This fitting joins a 1 in PFA tube, 25.4 x 22.2 mm, to the PTFE block of a chemical pump.

Block side, depths from its front face:
- M36 x 2 thread, 18 mm deep
- Plain socket 30 mm in diameter from 21 to 25 mm, flat floor, then a 22 mm bore

Tube side:
- The tube's end is flared over the fitting and held by a nut with a 1-7/16-12 thread, 22 mm long
- From the nut's inner face: 30.4 mm bore up to 32 mm, then a 90° cone
- The nut needs a positive stop that leaves the tube's 1.6 mm wall squeezed by about a quarter

Duty: 7 bar cold, 2 bar at 100 °C, hot acids; no rubber or metal. Tightened by spanner. 600 a year, with little money for tooling.

PFA matches the tube and stands the acids. At 600 a year a mould would not pay, so the fitting is turned, which also leaves no parting line on the sealing nose.

**Into the block:** a tongue of 30.1 mm is pressed into the 30 mm socket by the thread. The stub is 25.3 mm long, so the tongue meets the floor while the collar is still 0.3 mm off the block, and all the tightening goes into the seal.

**Toward the tube:** the nose is 27 mm across. With 1.6 mm of tube on each side it makes 30.2 mm, which just enters the nut's 30.4 mm bore. A 41 mm barrel is the nut's stop. The nose ends 34 mm beyond it with a 2 mm chamfer, leaving 1.2 mm between the cones for the 1.6 mm wall.

The bore stays at 22 mm throughout. Two flats, 42 mm apart on the collar, take the spanner.

The model, in CadQuery:

```python
"""Liquid fitting. Collar on z = 0, port thread and tongue below it, flare nose at the top."""

import cadquery as cq

PORT_THREAD = (36, 2)  # M36x2
FLARE_THREAD = (36.5, 2.117)  # 1-7/16-12 UN of a 1 in flare fitting
PRESS = 0.1
FLOW_D = 22  # bore of a 1 in tube
SOCKET_D, SOCKET_L = 30, 25
TONGUE_D, TONGUE_L, STUB_L = SOCKET_D + PRESS, 8, SOCKET_L + 0.3  # the tongue bottoms before the collar
FITTING_COLLAR_D, FITTING_COLLAR_L, FITTING_FLATS = 46, 5, 42
BARREL_D, BARREL_L = 41, 24
FLARE_THREAD_END, NOSE_D, NOSE_END, NOSE_CHAMFER = 45, 27, 58, 2
RELIEF_D, RELIEF_L = 33, 4


def rod(d, z0, z1):
    return cq.Workplane("XY", origin=(0, 0, z0)).circle(d / 2).extrude(z1 - z0)


collar = rod(FITTING_COLLAR_D, 0, FITTING_COLLAR_L).intersect(
    cq.Workplane("XY").box(FITTING_FLATS, FITTING_COLLAR_D + 2, 2 * FITTING_COLLAR_L + 2)
)

result = (
    collar
    .union(rod(TONGUE_D, -STUB_L, 0).faces("<Z").edges().chamfer(0.5))
    .union(rod(PORT_THREAD[0], TONGUE_L - STUB_L, -RELIEF_L).faces("<Z").edges().chamfer(1.5))
    .union(rod(RELIEF_D, -RELIEF_L, BARREL_L + RELIEF_L))
    .union(rod(BARREL_D, 0, BARREL_L))
    .union(rod(FLARE_THREAD[0], BARREL_L + RELIEF_L, FLARE_THREAD_END).faces(">Z").edges().chamfer(1.5))
    .union(rod(NOSE_D, 0, NOSE_END).faces(">Z").edges().chamfer(NOSE_CHAMFER))
    .cut(rod(FLOW_D, -STUB_L - 1, NOSE_END + 1))
)
```
